The right-hand support of a small powered cable spool stands on a sheet-metal case. Datum: the spool's axis at the support's inner face; the case top is 41 mm below.

- Bearing 15 × 24 × 5 mm, flush with the inner face.
- A drum flange of 72 mm diameter turns 1 mm from that face.
- A slip ring's 12.5 mm capsule reaches inward through the bearing. Its flange, 37 × 14.5 mm, sits 6 mm outboard, with 2.2 mm thread-forming screws 15.5 mm either side of the axis.
- Five 1.1 mm wires run from it down into the case, through a sheet opening 11.2 × 8.2 mm centred 8.5 mm outboard.
- M3 screws come up through the case 26 mm either side of the axis, 6 mm outboard.
- A removable lid closes the outer side against dust.
- The cable may snatch with 20 N at this end, in any direction across the axis.
- 150 a year.

The wires need a protected way from the slip ring to the case, so the support is hollow: a 6 mm web at the drum, a 2.5 mm rim and a lid on the outside. Sintered PA12 gives this shape without a mould.

The web holds the bearing in a seat 5 mm deep, against a 1 mm lip with a 21 mm hole. Sintering alone is too coarse for a press fit, so the seat is milled to 23.94 mm, 0.06 mm under the bearing.

The outline has a 41 mm radius, 5 mm more than the drum's flange. Below, an 11 mm solid foot holds brass inserts for the case screws. A 20 N snatch 41 mm up makes 0.82 N m, or 16 N on a screw at 52 mm spacing.

A 7 mm channel leads the wires down. It ends in a hollow spigot, 10 × 7 mm and 3 mm long, which lines the sheet's edge so that it cannot cut them.

The model, in CadQuery:

```python
"""Right cheek. z runs outboard along the spool's axis, with the inner face at z = 111; y points up from the case."""

import cadquery as cq

INSERT_D, INSERT_L = 4, 4  # brass heat-set insert M3
PILOT = 1.8  # for 2.2 mm thread-forming screws
CHEEK_R = 41
CHEEK_WALL = 2.5
CHEEK_FOOT = 11
CHEEK_EDGE = 1.5
RIGHT_CHEEK = (111, 123)
CHEEK_WEB = 6
CHEEK_BOLT = 26
LID_BOLTS = ((-32, -35), (32, -35), (0, 35))
BEARING_D = 24
BEARING_W = 5
BEARING_LIP = 21
BEARING_GRIP = 0.06
RING_BOLT = 15.5
RING_WAY = (10, 7)
SIDES = (-1, 1)
RING_BOLTS = [(s * RING_BOLT, 0) for s in SIDES]
RING_Z = RIGHT_CHEEK[0] + CHEEK_WEB


def block(x, y, z):
    """A box between the two values of each span."""
    return cq.Workplane(origin=(x[0], y[0], z[0])).box(x[1] - x[0], y[1] - y[0], z[1] - z[0], centered=False)


def rounds(d, z, at):
    """Cylinders over the span z."""
    return cq.Workplane(origin=(0, 0, z[0])).pushPoints(at).circle(d / 2).extrude(z[1] - z[0])


def arch(r, foot, z):
    """A cheek's outline: round on top, with straight flanks down to y = foot."""
    return (
        cq.Workplane(origin=(0, 0, z[0]))
        .moveTo(-r, foot)
        .lineTo(r, foot)
        .lineTo(r, 0)
        .threePointArc((0, r), (-r, 0))
        .close()
        .extrude(z[1] - z[0])
    )


def bearing_seat(inner, web, size=0.4):
    """The bearing's bore with its lip and lead-in chamfer."""
    seat_r = (BEARING_D - BEARING_GRIP) / 2
    return (
        cq.Workplane("XZ")
        .polyline([
            (0, inner),
            (BEARING_D / 2 + size, inner),
            (BEARING_D / 2, inner + size),
            (seat_r, inner + size),
            (seat_r, inner + BEARING_W),
            (BEARING_LIP / 2, inner + BEARING_W),
            (BEARING_LIP / 2, web),
            (0, web),
        ])
        .close()
        .revolve(360, (0, 0), (0, 1))
    )


def cheek(inner, outer, way_w):
    """A hollow cheek from its face at the drum (inner) to its lid (outer)."""
    web = inner + CHEEK_WEB
    inserts = (
        cq.Workplane("XZ", origin=(0, -CHEEK_R, 0))
        .pushPoints([(s * CHEEK_BOLT, (inner + outer) / 2) for s in SIDES])
        .circle(INSERT_D / 2)
        .extrude(-(INSERT_L + 2.5))
    )
    return (
        arch(CHEEK_R, -CHEEK_R, (inner, outer))
        .faces("<Z").edges("not <Y").fillet(CHEEK_EDGE)
        .cut(arch(CHEEK_R - CHEEK_WALL, CHEEK_FOOT - CHEEK_R, (web, outer)))
        .cut(block((-way_w / 2, way_w / 2), (-CHEEK_R, 0), (web, outer)))
        .union(rounds(8, (web, outer), LID_BOLTS[-1:]))
        .cut(rounds(PILOT, (outer - 6, outer), LID_BOLTS))
        .cut(bearing_seat(inner, web))
        .cut(inserts)
    )


w, deep = RING_WAY
result = (
    cheek(*RIGHT_CHEEK, w - 3)
    .union(block((-w / 2, w / 2), (-CHEEK_R - 3, -CHEEK_R), (RIGHT_CHEEK[1] - deep, RIGHT_CHEEK[1])))  # lines the opening in the case
    .cut(block((1.5 - w / 2, w / 2 - 1.5), (-CHEEK_R - 3, -CHEEK_R), (RING_Z + 0.3, RIGHT_CHEEK[1] - 1.2)))
    .cut(rounds(PILOT, (RIGHT_CHEEK[0], RING_Z), RING_BOLTS))
)
```
